At the waist of a serving robot the upper body lifts off for transport. This part is welded round its spine, a 30 mm square tube with 3 mm corners, and sets about 23 kg, dishes included, down on a flat steel flange of 84 mm radius. The spine goes on below into a column, which takes the bending. The torso's plastic wall, 92 mm in inner radius, is bonded round this part. A cable connector with a 28 mm thread is clamped in it 52 mm to the robot's left of the spine's axis. The flange has six 44 mm openings on that same 52 mm radius, 60 degrees apart, the first of them under the connector. 150 robots a year.

Weight goes from the weld straight down into the flange, so the plate hardly bends, and 4 mm of mild steel is enough to weld to and to clamp a connector in. It also gives the torso's wall a 4 mm rim to be glued to. The radius is 91.85, which leaves 0.15 mm for the adhesive.

The window is 30.2 square and centres the spine for welding. The connector's hole is 28.3. At the other five places I repeat the flange's 44 mm openings, which takes out 5 × 1,520 × 4 mm³, about 0.24 kg. Webs of 8 mm stay between neighbouring openings, and a rim of nearly 18 mm outside them.

Everything lies in one flat outline, so it is a single laser cut. The plate is painted after welding, with the glued and clamped faces masked.

CAD program (build123d, mm):

```python
"""Waist plate."""

import math
from build123d import *

TUBE = 30
TUBE_CORNER = 3
TUBE_PLAY = 0.2
FOOT = 100
WAIST_T = 4
WAIST_HOLES = (6, 104, 44)
WAIST_PLATE_R, WAIST_SOCKET_D = 91.85, 28


def level(turn):
    """The level direction so many degrees round from the front, toward the robot's left."""
    return Vector(math.sin(math.radians(turn)), -math.cos(math.radians(turn)), 0)


WAIST_WINDOWS = [tuple(level(90 + k * 360 / WAIST_HOLES[0]) * (WAIST_HOLES[1] / 2))[:2] for k in range(WAIST_HOLES[0])]


def tube_plate(radius, holes, window=(TUBE + TUBE_PLAY, TUBE + TUBE_PLAY)):
    """A disc, or a square of side FOOT if no radius is given, with a window that locates a tube."""
    with BuildSketch() as outline:
        Circle(radius) if radius else RectangleRounded(FOOT, FOOT, 8)
        RectangleRounded(*window, TUBE_CORNER, mode=Mode.SUBTRACT)
        for at, size in holes:
            with Locations(at):
                Circle(size / 2, mode=Mode.SUBTRACT)
    return outline.sketch


with BuildPart() as plate:
    extrude(tube_plate(WAIST_PLATE_R, [(WAIST_WINDOWS[0], WAIST_SOCKET_D + 0.3)] + [(at, WAIST_HOLES[2]) for at in WAIST_WINDOWS[1:]]), WAIST_T)

result = plate.part
```
